Design the belly cover under a farm drone's nose. It closes the space below radar, radio and flight computer, and carries the pilot's camera and two antennas. Datum: the nose cover's lower rim, on the centreline at its front tip; y runs rearward, z up, in mm.

- The nose cover's rim runs through x ±47, y 0; ±78, 51; ±122, 62; ±142, 54; ±182, 54. The pan must meet it.
- Frame beam: M4 threads at x ±84, y 164, z 0, facing down.
- Nose cover: bosses for 4.2 mm tapping screws at x ±130, y 98, ending at z 82.
- Camera, 70 g, hangs below on two M3 at x ±12, y 42, with its leads between them.
- Two antennas on M12 studs at x ±90, y 106, pointing down.
- Rain, wash water and sun. Water that gets in must run out.
- Serviced from below with a screwdriver.
- 20,000 a year.

Loads are small; sunlight and fit decide. That makes it a moulded shell in ASA, which keeps its toughness outdoors, with 2.5 mm walls.

The tray is 20 mm deep, and its edge follows the nose cover's rim in front. Behind, it narrows and ends under the beam. A bevel joins floor and side.

The screws lie at two heights. Two short wells reach the beam at rim level. Two hollow towers rise from the floor to z 82, where they meet the cover's bosses, so pan and cover clamp each other without brackets. The towers are open from below, and their 15 mm mouths narrow by 1.2° a side, which still passes an 8 mm screw head and lets the part leave its mould.

Plain holes in the floor take the camera's screws and leads and the antennas' studs, whose nuts clamp the 2.5 mm wall. Four 10 mm holes drain it. Inside corners are rounded by 0.8 to 1.5 mm.

The model, in CadQuery:

```python
"""Nose pan, in the drone's coordinates: the brief's datum lies at x 0, y -538, z 418."""

import math
import cadquery as cq


def both(half):
    """Corners or places at +x, followed by their mirror images."""
    return [*half, *[(-x, *rest) for x, *rest in reversed(half) if x]]


CLEAR = {3: 3.4, 3.5: 3.9, 4: 4.5, 5: 5.5, 6: 6.6}  # ISO 273 medium
BEAM_BOTTOM = 418
DRAIN_D = 10
PAN_SCREWS = both([(84, -374)])
WALL = 2.5
RIM_Z = BEAM_BOTTOM
BLEND, SEAT_BLEND = 1.5, 0.8  # inside corners of the mouldings, and those beside a seat
PAN_Z, PAN_TOWER_TOP = 398, 500
PAN_RIM = both([(47, -538, 12), (78, -487, 14), (122, -476, 20), (142, -484, 14), (182, -484, 12), (195, -418, 8), (150, -352, 20)])
PAN_TOWERS = both([(130, -440)])
PAN_DRAINS = both([(110, -400), (60, -468)])
LINK_ANTENNAS = both([(90, -432)])
CAMERA_Y = -496
CAMERA_SCREWS = both([(12, 0)])


def lean(depth, angle):
    """How far a face at this angle moves over this depth."""
    return abs(depth) * math.tan(math.radians(angle))


def outline(corners, z=0, inset=0):
    """A wire at height z through corners (x, y, radius), anticlockwise, drawn in by inset."""
    flat = [cq.Vector(x, y, 0) for x, y, _ in corners]
    turns = []
    for k, p in enumerate(flat):
        a = (p - flat[k - 1]).normalized()
        b = (flat[(k + 1) % len(flat)] - p).normalized()
        q = p + cq.Vector(-a.y - b.y, a.x + b.x, 0) * (inset / (1 + a.dot(b)))
        radius = corners[k][2] - inset * math.copysign(1, a.cross(b).z)
        half = (math.pi - a.getAngle(b)) / 2
        reach = radius / math.tan(half)
        middle = q + (b - a).normalized() * (radius / math.sin(half) - radius)
        turns.append((q - a * reach, middle, q + b * reach))
    start = turns[-1][-1]
    wire = cq.Workplane("XY", origin=(0, 0, z)).moveTo(start.x, start.y)
    for first, middle, last in turns:
        wire = wire.lineTo(first.x, first.y).threePointArc((middle.x, middle.y), (last.x, last.y))
    return wire.close().val()


def rods(d, z0, z1, places, draft=0):
    """Round bosses or holes, d across at z0, narrowing by their draft toward z1."""
    foot = cq.Workplane("XY", origin=(0, 0, z0)).pushPoints(places)
    if draft:
        cone = cq.Solid.makeCone(d / 2, d / 2 - lean(z1 - z0, draft), z1 - z0)
        return foot.eachpoint(lambda loc: cone.moved(loc))
    return foot.circle(d / 2).extrude(z1 - z0)


def pan_form(wall=0):
    """The belly pan before its screw wells, wall inside the skin"""
    levels = [(PAN_Z + wall, 6 + 0.6 * wall), (PAN_Z + 7 + 0.3 * wall, 0.8 + wall), (RIM_Z, wall)]
    return cq.Workplane(obj=cq.Solid.makeLoft([outline(PAN_RIM, z, inset) for z, inset in levels], True))


def pan_wells(wall):
    towers = rods(15 + 2 * wall, PAN_Z, PAN_TOWER_TOP - WALL + wall, PAN_TOWERS, 1.2)
    return towers.add(rods(11 + 2 * wall, PAN_Z, RIM_Z - WALL + wall, PAN_SCREWS, 2))


def at_heights(*heights):
    """A filter for the edges that lie at these heights."""
    return lambda edge: any(abs(edge.Center().z - z) < 0.01 for z in heights)


holes = [
    (CLEAR[4], PAN_TOWERS + PAN_SCREWS),
    (DRAIN_D, PAN_DRAINS),
    (CLEAR[3], [(x, CAMERA_Y) for x, _ in CAMERA_SCREWS]),
    (10, [(0, CAMERA_Y)]),
    (12.4, LINK_ANTENNAS),
]

part = pan_form().cut(pan_form(WALL)).union(pan_wells(WALL))
# the floor's edge, the feet of the wells and the bend in the skin
part = part.edges().filter(at_heights(PAN_Z + WALL, PAN_Z + 7 + 0.3 * WALL)).fillet(BLEND)
part = part.cut(pan_wells(0))
# the screw seats at the ends of the wells
part = part.edges().filter(at_heights(PAN_TOWER_TOP - WALL, RIM_Z - WALL)).fillet(SEAT_BLEND)
for d, places in holes:
    part = part.cut(rods(d, PAN_Z, PAN_TOWER_TOP, places))

result = part
```
